Two of these hang at the front of a slope mower and take part of the weight of a mowing deck that otherwise runs on castors. The deck rises and falls with the ground.
- Above, it hangs on a 12 mm bolt, in a gap 56 mm wide between two lugs, and must swing freely.
- Below, the operator hangs a chain link on it by hand and takes it off again when changing decks.
- At 130 mm of stretch it should pull 130 to 180 N. The pull should change gently as the deck moves.
- Wet grass, mud and hosing down; it rubs on its bolt, so a coating would wear off.
- 800 a year.

A gentle pull over 130 mm calls for many coils. I take 3.5 mm wire, 31 mm outside and 52 coils all but touching, so without initial tension, about 190 mm long. With a shear modulus of 70 GPa the rate is 70,000 × 3.5⁴/(8 × 27.5³ × 52) = 1.2 N/mm, so 130 mm gives about 157 N.

The wire is stressed most where it leaves the coil for the end loops. The loops' middles lie 11 mm off the wire, so 157 N bends it there to about 410 MPa, or at most some 530 MPa on the inside of the tight 6 mm bend, which hard-drawn 301 stainless carries. Being stainless throughout, it doesn't depend on a coating.

Both ends are formed from the same wire. The upper eye turns through 265 degrees and is 18.5 mm inside, loose on the 12 mm bolt. The lower hook turns only 205 degrees, which leaves it open for the chain.

CAD program (build123d, mm):

```python
"""Lift spring."""

from functools import cache
from build123d import *

SPRING_OD = 31
SPRING_WIRE = 3.5
SPRING_COILS = 52
SPRING_PITCH = 3.65
HOOK_R = 11
SPRING_R = (SPRING_OD - SPRING_WIRE) / 2
SPRING_NECK, SPRING_KINK, SPRING_SHANK, EYE_SWEEP, HOOK_SWEEP = 6, 87, 15, 265, 205


def spring_moves(sweep_):
    """The wire from the top of the coil outward, as (turn about the wire, bend, radius or feed)."""
    return [(90, SPRING_KINK, SPRING_NECK), (0, 0, SPRING_SHANK), (-66, sweep_, HOOK_R), (0, 0, 7)]


def spring_hook(sweep_):
    """Edges of the hook that follows the coil's end on z = 0, and the middle and axis of its eye."""
    point, heading, toward, edges = Vector(SPRING_R, 0, 0), Vector(0, 1, 0), Vector(-1, 0, 0), []
    for turn, bend, size in spring_moves(sweep_):
        toward = toward.rotate(Axis((0, 0, 0), heading), turn)
        if bend:
            eye = Axis(point + toward * size, heading.cross(toward))
            edges.append(Edge.make_three_point_arc(point, *[eye.position + (point - eye.position).rotate(Axis((0, 0, 0), eye.direction), a) for a in (bend / 2, bend)]))
            heading, toward = (v.rotate(Axis((0, 0, 0), eye.direction), bend) for v in (heading, toward))
        else:
            edges.append(Edge.make_line(point, point + heading * size))
        point = edges[-1] @ 1
    return edges, eye


@cache
def make_lift_spring():
    """Close-wound: an eye for the cross bolt above, a hook for the implement's chain below."""
    length = SPRING_COILS * SPRING_PITCH
    with BuildPart() as spring:
        for place, sweep_ in ((Pos(), EYE_SWEEP), (Location((0, 0, -length), (180, 0, 0)), HOOK_SWEEP)):
            wire = place * Wire(spring_hook(sweep_)[0])
            with BuildSketch(Plane(wire @ 0, z_dir=wire % 0)):
                Circle(SPRING_WIRE / 2)
            sweep(path=wire)
        with BuildLine(mode=Mode.PRIVATE):
            coil = Helix(SPRING_PITCH, length + SPRING_PITCH / 60, SPRING_R, (0, 0, -length - SPRING_PITCH / 120)).rotate(Axis.Z, -3)
        with BuildSketch(Plane(coil @ 0, z_dir=coil % 0)):
            Circle(SPRING_PITCH / 2 - 0.02)  # drawn 0.11 thicker than the wire, so that the turns all but touch
        sweep(path=coil, is_frenet=True, clean=False)
    return spring.part


result = make_lift_spring()
```
